At the top left of an enclosed laboratory robot, one part must tie the cast side frame to the rear upright, carry the edge of the clear roof and hold down a 5 kg filter cap that rests on the roof on four screws, two on each side. Measured back from the case's front and down from the roof's underside, the frame has M3 threads at 170, 320 and 470, all 43 down, and the upright has M4 threads at 534/24 and 552/41; both present one common vertical face. The cap has M4 threads above the roof, 44 mm inward of that face, at 202 and 470, and another liner ends 57.5 mm behind the front. We need 300 a year, for indoor use.

Two faces at right angles have to be joined: the vertical one of frame and upright, and the roof's underside. One bend in 2 mm steel sheet does it, and laser and brake need no tool of their own at 300 a year.

The vertical leg runs from 58 to 562 mm, so it starts clear of the other liner and reaches both upright screws. Countersunk M3 heads hold it to the frame; their cones are 1.66 mm deep, which the 2 mm sheet just takes.

The top flange is 18 mm wide and gives the roof a long seat for tape. Only at the cap's screws do two tabs, 24 mm wide, reach further in.

Each tab carries about 12 N at 26 mm from the flange's edge: 12 x 26 / (24 x 2² / 6) = 20 MPa, little for this steel. Powder coating protects it.

The model, in build123d:

```python
"""Left liner. The origin is on the bench, under the middle of the case's front, and y runs back:
the roof's underside lies at z = 659, the common face of frame and upright at x = -302."""

import math
from collections import namedtuple
from build123d import *

LEFT = (-1, 0, 0)
RIGHT = (1, 0, 0)
BACK = (0, 1, 0)
DOWN = (0, 0, -1)
UP = (0, 0, 1)
SIDES = (1, -1)
HANGING = (Align.CENTER, Align.CENTER, Align.MAX)
CUT = Mode.SUBTRACT
CLEARANCE = {2: 2.4, 2.5: 2.9, 3: 3.4, 4: 4.5, 5: 5.5, 6: 6.6, 8: 9}
CAP, BUTTON, SUNK, GRUB = "ISO4762", "ISO7380", "ISO10642", "ISO4026"
HEADS = {  # head diameter, head height, key
    CAP: {2: (3.8, 2, 1.5), 2.5: (4.5, 2.5, 2), 3: (5.5, 3, 2.5), 4: (7, 4, 3), 5: (8.5, 5, 4), 6: (10, 6, 5)},
    BUTTON: {3: (5.7, 1.65, 2), 4: (7.6, 2.2, 2.5), 5: (9.5, 2.75, 3)},
    SUNK: {3: (6.72, 1.86, 2), 4: (8.96, 2.48, 2.5)},
    GRUB: {2: (2, 0, 0.9), 3: (3, 0, 1.5), 4: (4, 0, 2)},
}
Screws = namedtuple("Screws", "kind d length grip seats")  # grip: what lies between the head's seat and the thread


def facing(way, *points):
    """Places at the points, with their z axis along way."""
    return [Plane(origin=p, z_dir=way).location for p in points]


def block(x, y, z, mode=Mode.ADD):
    with Locations((sum(x) / 2, sum(y) / 2, sum(z) / 2)):
        Box(abs(x[1] - x[0]), abs(y[1] - y[0]), abs(z[1] - z[0]), mode=mode)


def boss(seats, d, depth, start=0, mode=Mode.ADD):
    with Locations(*[seat * Pos(0, 0, -start) for seat in seats]):
        Cylinder(d / 2, depth - start, align=HANGING, mode=mode)


def bore(seats, d, depth, start=0):
    boss(seats, d, depth, start, CUT)


def lead_in(seats, d, size=0.5):
    with Locations(*seats):
        Cone(d / 2, d / 2 + size, size, align=HANGING, mode=CUT)


def clear(*groups):
    """Clearance holes for the screws, countersunk where their heads ask for it."""
    for g in groups:
        bore(g.seats, CLEARANCE[g.d], g.grip + 0.5, -0.5 * (g.kind != SUNK))
        if g.kind == SUNK:
            lead_in(g.seats, CLEARANCE[g.d], (HEADS[SUNK][g.d][0] - CLEARANCE[g.d]) / 2)


def outline(points, plane=Plane.XY):
    """A polygon; a third number at a corner rounds it."""
    with BuildSketch(plane) as sketch:
        Polygon(*[p[:2] for p in points], align=None)
        for p in points:
            if len(p) > 2:
                fillet(sketch.vertices().sort_by_distance((*p[:2], 0))[0], p[2])
    return sketch.sketch


def oblong(u, v, r):
    return [(u[0], v[0], r), (u[1], v[0], r), (u[1], v[1], r), (u[0], v[1], r)]


def prism(points, axis, span, mode=Mode.ADD):
    """The outline drawn out along X (points are y, z), Y (x, z) or Z (x, y)."""
    plane, way = {"X": (Plane.YZ.offset(span[0]), RIGHT), "Y": (Plane.XZ.offset(-span[0]), BACK), "Z": (Plane.XY.offset(span[0]), UP)}[axis]
    extrude(outline(points, plane), amount=span[1] - span[0], dir=way, mode=mode)


def folded(path, t, axis, span, r=None):
    """A strip of sheet along the path of its middle plane, with an inside radius of one thickness unless a corner gives its own."""
    r, points = r or t, [Vector(*p[:2]) for p in path]
    ways = [(b - a).normalized() for a, b in zip(points, points[1:])]
    faces = []
    for side in SIDES:
        face = []
        for k, p in enumerate(points):
            a, b = ways[max(k - 1, 0)], ways[min(k, len(ways) - 1)]
            q = p + Vector(-a.Y - b.Y, a.X + b.X) * (side * t / 2 / (1 + a.dot(b)))
            turn = a.cross(b).Z
            face.append((q.X, q.Y, (path[k][2] if len(path[k]) > 2 else r) + t * (side * turn < 0)) if abs(turn) > 1e-6 else (q.X, q.Y))
        faces.append(face)
    prism(faces[0] + faces[1][::-1], axis, span)


TOP = 663
BOW_R, BOW_Y, BOW_Z = 3500, 3488, 460  # the posts and the hood are arcs about this centre
POST_X = 302
BEAM_LOW = 606
LINER_T = 2
ROOF_T = 4
LINER_X = POST_X - LINER_T


def bow(z, inset=0):
    """The point at height z on the arc that lies inset behind the posts' front."""
    return BOW_Y - math.sqrt((BOW_R - inset) ** 2 - (z - BOW_Z) ** 2), z


UPRIGHT_TOP = TOP - ROOF_T
POST_LINER_AT = [bow(z, 41) for z in (125, 186, 296, 416, 519, 588)]
LINER_AT = POST_LINER_AT + [(y, BEAM_LOW + 10) for y in (170, 320, 470)]
LINER_SCREWS = Screws(SUNK, 3, 8, LINER_T, facing(LEFT, *[(LINER_X, y, z) for y, z in LINER_AT]))
LINER_TAIL_SCREWS = Screws(BUTTON, 4, 10, LINER_T, facing(LEFT, (LINER_X, 552, 618), (LINER_X, 534, 635)))
LINER_TOP = UPRIGHT_TOP - 2 * LINER_T
LINER_JOINT = 58
LINER_END = 562
TRAY_X, TRAY_Y, LINER_FLANGE, LINER_TAB = 258, (202, 470), 18, 12  # the cap's tray is screwed through the roof to tabs of both liners, and ties the frames together
TRAY_SCREWS = Screws(BUTTON, 4, 10, LINER_T + ROOF_T, facing(DOWN, *[(s * TRAY_X, y, UPRIGHT_TOP - LINER_T) for s in SIDES for y in TRAY_Y]))


def make_right_liner():
    mid = POST_X - LINER_T / 2
    with BuildPart() as liner:
        block((LINER_X, POST_X), (LINER_JOINT, LINER_END), (BEAM_LOW, LINER_TOP))
        folded([(mid, LINER_TOP - 5), (mid, UPRIGHT_TOP - LINER_T / 2), (POST_X - LINER_FLANGE, UPRIGHT_TOP - LINER_T / 2)], LINER_T, "Y", (LINER_JOINT, 495))
        for y in TRAY_Y:
            prism(oblong((TRAY_X - 8, POST_X - LINER_FLANGE + 5), (y - LINER_TAB, y + LINER_TAB), 4), "Z", (UPRIGHT_TOP - LINER_T, UPRIGHT_TOP))
        clear(LINER_SCREWS, LINER_TAIL_SCREWS, TRAY_SCREWS)
    return liner.part


with BuildPart() as liner:
    mirror(make_right_liner(), Plane.YZ)

result = liner.part
```
